A robot's cables rise through its hollow waist and twist as it turns ±150°. I need the part that holds their upper end.

Take as datum the waist axis where it meets the gear housing's top face. A bundle of single cores must be held on the axis, 155 mm up, in a rubber grommet for a 40 mm hole. A second bundle coils round the first and leaves horizontally to the rear, 110 mm up and within 80 mm of the axis, through a grommet for a 25 mm hole.

The housing offers two M5 threads at x = -96, y = ±20. Keep clear of a cable sleeve's flange, radius 70 and 6 high, and of a motor that starts at x = 75. A circuit board stands on pillars 30 mm above the face from x = -103 rearward; the nearest pillar, a hexagon 7 mm across flats, is centred at x = -111, y = 0. Allow 30 N of downward pull on the axis. It is dry inside, with purge air. We build 300 robots a year.

Both grommets and the two threads can be joined by one strip with two folds: a foot, an upright and a top arm. Laser-cut and folded S235 needs no tool of its own at 300 a year; zinc plating protects it.

The upright's front face stands at x = -75, which clears the sleeve's flange by 5 mm. The top arm ends at x = 30, well short of the motor. The foot reaches back to x = -106, 1 mm short of the board's nearest pillar, and its screws stay in front of the board.

The strip is 64 mm wide, which leaves 12 mm on each side of the 40 mm hole. Its weakest section is at the 25 mm hole in the upright: 30 N × 76.5 mm on 39 x 3 mm gives 39 MPa, far below yield. The inside bend radius is 4 mm.

The part in OpenSCAD (millimetres):

```openscad
// Harness bracket. The origin lies on the waist axis, 225 mm below the gear housing's top face.

$fn = 96;

CLEAR_5 = 5.5;
TURRET_Z = 225;
SHEET = 3;
BEND_R = 4;
BRACKET_X = -78;  // the harness twists between this bracket and the robot's fixed base
BRACKET_TOP = 380;
BRACKET_HALF = 32;
LOOP_TOP = 335;
LOOP_HOLE = 25;
GROMMET_HOLE = 40;
BRACKET_HOLES = [for (y = [-20, 20]) [BRACKET_X - 18, y, TURRET_Z]];
eps = 0.01;

// Centres of the bends, in x and z
FOOT_BEND = [BRACKET_X - BEND_R, TURRET_Z + SHEET + BEND_R];
TOP_BEND = [BRACKET_X + SHEET + BEND_R, BRACKET_TOP - BEND_R];

function arc(centre, radius, from, to, steps = $fn / 4) =
    [for (i = [0:steps])
        let (angle = from + (to - from) * i / steps)
        centre + radius * [cos(angle), sin(angle)]];

// Sheet that is bent along y: foot, upright and top, drawn in x and z
module folded(half) {
    rotate([90, 0, 0])
        linear_extrude(2 * half, center = true)
            polygon(concat(
                // lower face, from the left
                [[BRACKET_X - 28, TURRET_Z]],
                arc(FOOT_BEND, BEND_R + SHEET, -90, 0),
                arc(TOP_BEND, BEND_R, 180, 90),
                [[30, BRACKET_TOP]],
                // upper face, from the right
                [[30, BRACKET_TOP + SHEET]],
                arc(TOP_BEND, BEND_R + SHEET, 90, 180),
                arc(FOOT_BEND, BEND_R, 0, -90),
                [[BRACKET_X - 28, TURRET_Z + SHEET]]
            ));
}

module bracket() {
    difference() {
        folded(BRACKET_HALF);

        for (hole = BRACKET_HOLES)
            translate(hole - [0, 0, 1])
                cylinder(h = SHEET + 2, d = CLEAR_5);

        translate([0, 0, BRACKET_TOP - eps])
            cylinder(h = SHEET + 2 * eps, d = GROMMET_HOLE);

        translate([BRACKET_X - eps, 0, LOOP_TOP])
            rotate([0, 90, 0])
                cylinder(h = SHEET + 2 * eps, d = LOOP_HOLE);
    }
}

bracket();
```
